A spray nozzle hangs under each rear motor of the drone on a hollow stem. This part joins the stem to the arm. Take its upper face as datum, on the stem's axis.

Above it is a round spacer, 46 mm across with a 24 mm bore. Four M4 screws come up from below, on a 24 mm square, and go through the spacer into the arm. The stem has an M20 × 1.5 thread that ends 10 mm above a 24 mm shoulder; the first 3 mm over the shoulder are a relief. The motor's lead runs up through the stem.

Someone will grab the nozzle sooner or later, so allow 100 N sideways, 153 mm below the part. Water and detergent all day. 2,000 a year.

At the upper face the grab gives 100 N × 163 mm = 16 N m. The two screws on one side of the 24 mm square share it at about 340 N each, which M4 takes easily.

The disc is 10 mm thick, the length of the stem's end. The shoulder therefore pulls up tight on the lower face while the stem's tip stays flush with the upper one. A tip that stood slightly proud wouldn't push the spacer away either, as it is 20 mm across and the spacer's bore is 24 mm. The thread goes right through, so the lead has a clear way up.

The 4.5 mm holes leave 4.7 mm of metal to the M20 thread, and the screw heads clear the stem's shoulder by 1.5 mm. The outside is 56 mm across, with 1 mm bevels and a fine groove round the rim. I turn it in 6061, which stands water and mild detergent without a coating, and then drill the four holes.

The part in CadQuery (millimetres):

```python
"""Nozzle flange. z = 0 is its lower face; the brief's datum, the upper face, is at z = 10."""

import cadquery as cq

NOZZLE_BOLTS = [(x, y) for x in (-12, 12) for y in (-12, 12)]
NOZZLE_FLANGE_D = 56
NOZZLE_FLANGE_T = 10
STEM_THREAD = 20
SEAM = (0.8, 0.5)
FLANGE_SEAM = 5


def seam(d, z):
    """A narrow groove, for a profile that runs up the outside."""
    width, depth = SEAM
    return [(d / 2, z - width / 2), (d / 2 - depth, z - width / 2), (d / 2 - depth, z + width / 2), (d / 2, z + width / 2)]


FLANGE_PROFILE = [(STEM_THREAD / 2, 0), (NOZZLE_FLANGE_D / 2 - 1, 0), (NOZZLE_FLANGE_D / 2, 1), *seam(NOZZLE_FLANGE_D, FLANGE_SEAM),
                  (NOZZLE_FLANGE_D / 2, NOZZLE_FLANGE_T - 1), (NOZZLE_FLANGE_D / 2 - 1, NOZZLE_FLANGE_T), (STEM_THREAD / 2, NOZZLE_FLANGE_T)]

result = (
    cq.Workplane("XZ")
    .polyline(FLANGE_PROFILE)
    .close()
    .revolve(360, (0, 0, 0), (0, 1, 0))
    .faces(">Z")
    .workplane(origin=(0, 0, NOZZLE_FLANGE_T))
    .pushPoints(NOZZLE_BOLTS)
    .hole(4.5)
)
```
